A dovetail slide needs an adjustable strip that takes up its play and can lock it. The strip lies between two parallel 60 degree flanks 5.8 mm apart, in a groove 11 mm deep below the way and at least 123 mm long. Four M5 set screws, at 17.5 and 52.5 mm either side of the middle and 5.5 mm below the way, push it horizontally against the moving flank, which slides past it in oil and fine chips and may press back with 500 N. It must not creep out with the slide. Output is 4,000 a year.

The strip only has to be straight, smooth and cheap, so I use S235 mild steel flat bar: sawn, bevelled on the mill, spotted for the screws, ground and oiled.

At 5.5 mm thick it leaves 0.3 mm across the gap for the screws to take up. It is 10.4 mm high, 0.3 mm short of the way and of the groove's floor, so it never carries the slide's weight. The 120 mm length supports all four screws and stays inside the groove.

Each screw tip stands in a flat-bottomed seat 5.2 mm across and 2.5 mm deep at its centre. These seats hold the gib lengthwise against the drag of the slide. Because the face is inclined, a seat runs deeper at its lower edge, where about 2 mm of steel is left.

The model, in OpenSCAD:

```openscad
// Gib. In its place below the way at z = 0. Four screws, each locked by a nut, stand in its seats and set the slide's play.

$fn = 96;

DOVE_ANGLE = 60;
DOVE_W = 80;
DOVE_H = 10;
FLOOR_GAP = 1;
GIB_L = 120;
GIB_T = 5.5;
GIB_GAP = 0.3;
GIB_SEAT_D = 5.2;
GIB_SEAT = 2.5;
GIB_PITCH = 35;
GIB_Z = -5.5;
GIB_XS = [for (k = [0:3]) GIB_PITCH * (k - 1.5)];
FLANK = 1 / tan(DOVE_ANGLE);
GIB_RUN = GIB_T / sin(DOVE_ANGLE);
GIB_TIP = DOVE_W / 2 - GIB_Z * FLANK + GIB_RUN - GIB_SEAT;

top = -GIB_GAP;
bottom = GIB_GAP - DOVE_H - FLOOR_GAP;
face = [for (z = [bottom, top]) [z * FLANK - DOVE_W / 2, z]];

module seats() {
    for (x = GIB_XS)
        translate([x, -GIB_TIP, GIB_Z])
            rotate([90, 0, 0])
                cylinder(d = GIB_SEAT_D, h = GIB_T);
}

module gib() {
    difference() {
        rotate([90, 0, 90])
            linear_extrude(height = GIB_L, center = true)
                polygon([
                    face[0],
                    face[1],
                    face[1] - [GIB_RUN, 0],
                    face[0] - [GIB_RUN, 0]
                ]);
        seats();
    }
}

gib();
```
